A play set needs 100,000 small triangular warning signs a year, at least 45 mm tall, that stand on the floor by themselves. On the toy truck each stands in a round pocket of a thin tray, 18.06 mm across at the bottom, widening by 1° a side and 4.5 mm deep; the next signs are 39 mm away beside it and 21 mm behind it. It must stay upright while the truck is pushed, and still lift straight out.

Foot, post and head are one PP moulding, laid flat in the tool, with a slide for the hollow under the foot. The foot is 18 mm across and 6 mm high. With a little play it lifts out freely, but when the sign tips its edges jam in the pocket.

A foot only 3.6 mm high, with 0.06 mm of play, would jam at about 2.6° and let the top sway only about 2.4 mm each way. But production will not hold that play: an 18 mm PP moulding varies by about ±0.1 mm, and a formed pocket by at least as much. With no play the foot wedges in the taper; above about 0.19 mm so low a foot no longer jams, and the sign can tip out. Matching the pockets to measured feet is not enough, since ±0.1 mm on each spreads the play over 0.4 mm. So the foot is 6 mm high. The tray's designer is asked to make the pockets 7 mm deep and 18.3 mm across at the bottom, with the same taper, and the designer of the other signs in the tray to give them the same foot. Such a foot jams with any play up to about 0.7 mm, and production gives it 0.1 to 0.5 mm. The sign then tips by about 5° before it jams, and by about 8.4° at the loosest, where the top sways about 8 mm. Before the tray's tool is finished, try the largest and smallest moulded feet in formed pockets.

The head is a triangle about 24 mm wide and 1.4 mm thick, and the sign is 54 mm tall. Its centre of mass is about 18 mm up, so on the floor it tips only past atan(9 / 18) = 27°. The foot's side wall is 1.2 to 1.3 mm and its top 1.3 to 1.5 mm, enough to keep weight low without a thick section.

The 3 mm post runs up behind the head to stiffen it and is cut away on the other side, which leaves that face flat.

Leaning by about 24°, the whole sign goes into the small-parts cylinder used for toys, 31.7 mm across and 25.4 to 57.1 mm deep, so a child under three could choke on it. The set must be sold for three years and up, with the small-parts warning.

The model, in OpenSCAD:

```openscad
// Triangle sign.

$fn = 96;

SIGN_FOOT_R = 9;
SIGN_FOOT_H = 6;  // a foot this high jams in its pocket when it tips, with any play up to 0.7
SIGN_POST_D = 3;
SIGN_HEAD_Z = 42;
SIGN_HEAD_R = 11.5;
SIGN_T = 1.4;

eps = 0.01;

module head() {
    offset(r = 0.8) offset(delta = -0.8)
        polygon([[-SIGN_HEAD_R - 1, -9], [SIGN_HEAD_R + 1, -9], [0, 12.5]]);
}

// The hollow foot and its post, as one turned section of [radius, height].
module foot_and_post() {
    r = SIGN_FOOT_R;
    h = SIGN_FOOT_H;
    rim = 0.3;  // rounding of the foot's upper edge
    turn = atan2(r - SIGN_POST_D / 2, 1.4);
    steps = 12;

    rotate_extrude()
        polygon(concat(
            [[r, 0]],
            [for (i = [0:steps])
                let (a = turn * i / steps)
                [r - rim + rim * cos(a), h - rim * tan(turn / 2) + rim * sin(a)]],
            [
                [SIGN_POST_D / 2, h + 1.4],
                [SIGN_POST_D / 2, SIGN_HEAD_Z - 2],
                [0, SIGN_HEAD_Z - 1],
                [0, h + 0.1],
                [r - 1.3, h - 1.1],
                [r - 1.2, 0]
            ]
        ));
}

union() {
    difference() {
        foot_and_post();
        // flat on the post, flush with the front of the head
        translate([-3, -3, SIGN_HEAD_Z - SIGN_HEAD_R + 0.5])
            cube([6, 3 - SIGN_T / 2, 60 - (SIGN_HEAD_Z - SIGN_HEAD_R + 0.5)]);
    }
    translate([0, 0, SIGN_HEAD_Z])
        rotate([90, 0, 0])
            linear_extrude(height = SIGN_T, center = true)
                head();
}
```
